- Pulls each stitch of a sewing machine tight: its thread eye rises and falls 58 mm, up to 2,500 times a minute.
- Datum: the centre of a crank pin and the left face of the ball bearing on it, 16 mm outside and 5 mm wide. The lever holds that bearing.
- A joint pin, 5.02 mm thick, sits tight in the lever 43 mm from the datum, over a length of 9 mm. A rocker runs on its right end.
- Thread eye: 61.5 mm from the datum along the line to the joint pin, and 33.5 mm to the side of it.
- The eye's end works outside the head, through a slot that lies from 0.4 to 5.9 mm left of the bearing's face.
- Thread 0.4 mm thick, pull up to 5 N; the lever's own inertia is the larger load.
- 2,000 needed a year.

The thread arm must run in a plane beside the bearing, and bend sideways as well. Milled from bar, most of the steel would become chips; an investment casting comes out with the offset in it. Only the two seats are reamed, in one set-up, so that they stay parallel.

The arm is 2.5 mm thick and 4.5 mm wide, to keep the moving end light. It lies 1.9 to 4.4 mm left of the bearing's face, which leaves 1.5 mm on each side in the slot.

Where the two planes meet, a boss 11.5 mm across and 9.4 mm long joins them and gives the joint pin its full seat. The bearing's eye is 20 mm outside.

The thread eye has a 3 mm hole in a 7 mm end. The lever is nitrided, and the eye polished, because thread would cut or catch on a soft or rough edge. Square rims would fray the thread, so both rims of the hole have a radius of 0.8 mm. They get it ahead of the nitriding, whose hard skin is thinner than that.

The model, in CadQuery:

```python
"""Take-up lever."""

import math
import cadquery as cq

BEARING_TIGHT = 0.01
HARD_ROOT = 0.5  # the chamfer at the mouth of the pin's bore
LEVER_X = 121.9
EYE_X = 117.5
PIN_BEARING_D = 16
PIN_BEARING_WIDTH = 5
PIN_BEARING_EYE = 20
ROCKER_PIN_D = 5
COUPLER = 43
EYE = (61.5, 33.5)
EYE_ROUND = 0.8  # the radius on both rims of the thread's hole
Z = cq.Vector(0, 0, 1)


def bent(start, bend, end, radius, thick, height, z):
    """A bent strip, from its middle line and the middle radius of its bend to the left."""
    start, bend, end = cq.Vector(*start), cq.Vector(*bend), cq.Vector(*end)
    a, b = (bend - start).normalized(), (end - bend).normalized()
    side_a, side_b = Z.cross(a) * (thick / 2), Z.cross(b) * (thick / 2)
    mitre = Z.cross(a + b) * (thick / 2 / (1 + a.dot(b)))
    inner, outer = bend + mitre, bend - mitre
    corners = [start - side_a, outer, end - side_b, end + side_b, inner, start + side_a]
    middle = z + height / 2
    return (
        cq.Workplane("XY", origin=(0, 0, z))
        .polyline([(p.x, p.y) for p in corners])
        .close()
        .extrude(height)
        .edges(cq.selectors.NearestToPointSelector((inner.x, inner.y, middle)))
        .fillet(radius - thick / 2)
        .edges(cq.selectors.NearestToPointSelector((outer.x, outer.y, middle)))
        .fillet(radius + thick / 2)
    )


def link(length, big, small, shank, thick):
    """A flat link along x, without its bores; big and small are the outsides of its eyes."""
    bar = (
        cq.Workplane("XY")
        .polyline([(0, -shank[0] / 2), (length, -shank[1] / 2), (length, shank[1] / 2), (0, shank[0] / 2)])
        .close()
        .extrude(thick)
    )
    return (
        cq.Workplane("XY")
        .circle(big / 2)
        .extrude(thick)
        .union(bar)
        .union(cq.Workplane("XY").center(length, 0).circle(small / 2).extrude(thick))
        .edges("|Z")
        .filter(lambda e: abs(e.Center().y) > 1)
        .fillet(5)
    )


arm = EYE_X - LEVER_X
boss_d = 11.5

strip = (
    bent((COUPLER, 0), (55, 14), EYE, 30, 4.5, 2.5, arm)
    .union(cq.Workplane("XY", origin=(*EYE, arm)).circle(7 / 2).extrude(2.5))
    .edges("|Z")
    .edges(cq.selectors.BoxSelector((EYE[0] - 4, EYE[1] - 4, arm), (EYE[0] + 4, EYE[1] - 1, 0)))
    .fillet(3)
)


def boss_root(edge):
    """The edges where the link and the arm run into the boss."""
    on_boss = all(
        abs(math.hypot(p.x - COUPLER, p.y) - boss_d / 2) < 0.01
        for p in (edge.startPoint(), edge.endPoint())
    )
    return on_boss and arm + 0.1 < edge.Center().z < 4 and edge.Length() < 9


lever = (
    cq.Workplane("XY", origin=(COUPLER, 0, arm))
    .circle(boss_d / 2)
    .extrude(PIN_BEARING_WIDTH - arm)
    .union(link(COUPLER, PIN_BEARING_EYE, 10, (7, 6), PIN_BEARING_WIDTH))
    .union(strip)
    .edges()
    .filter(boss_root)
    .fillet(0.8)
)

# The big eye holds a shielded ball bearing.
lever = (
    lever.copyWorkplane(cq.Workplane("XY", origin=(0, 0, PIN_BEARING_WIDTH)))
    .pushPoints([(0, 0)])
    .hole(PIN_BEARING_D - BEARING_TIGHT)
    .pushPoints([EYE])
    .hole(3)
)

# The mouth of the pin's bore is chamfered to lead the pin in.
lever = (
    lever.copyWorkplane(cq.Workplane("YX", origin=(COUPLER, 0, arm)))
    .pushPoints([(0, 0)])
    .cskHole(ROCKER_PIN_D, ROCKER_PIN_D + 2 * HARD_ROOT, 90)
)

# The thread runs over both rims of its eye.
lever = (
    lever.edges()
    .filter(lambda e: math.hypot(e.Center().x - EYE[0], e.Center().y - EYE[1]) < 0.1)
    .fillet(EYE_ROUND)
)

result = lever
```
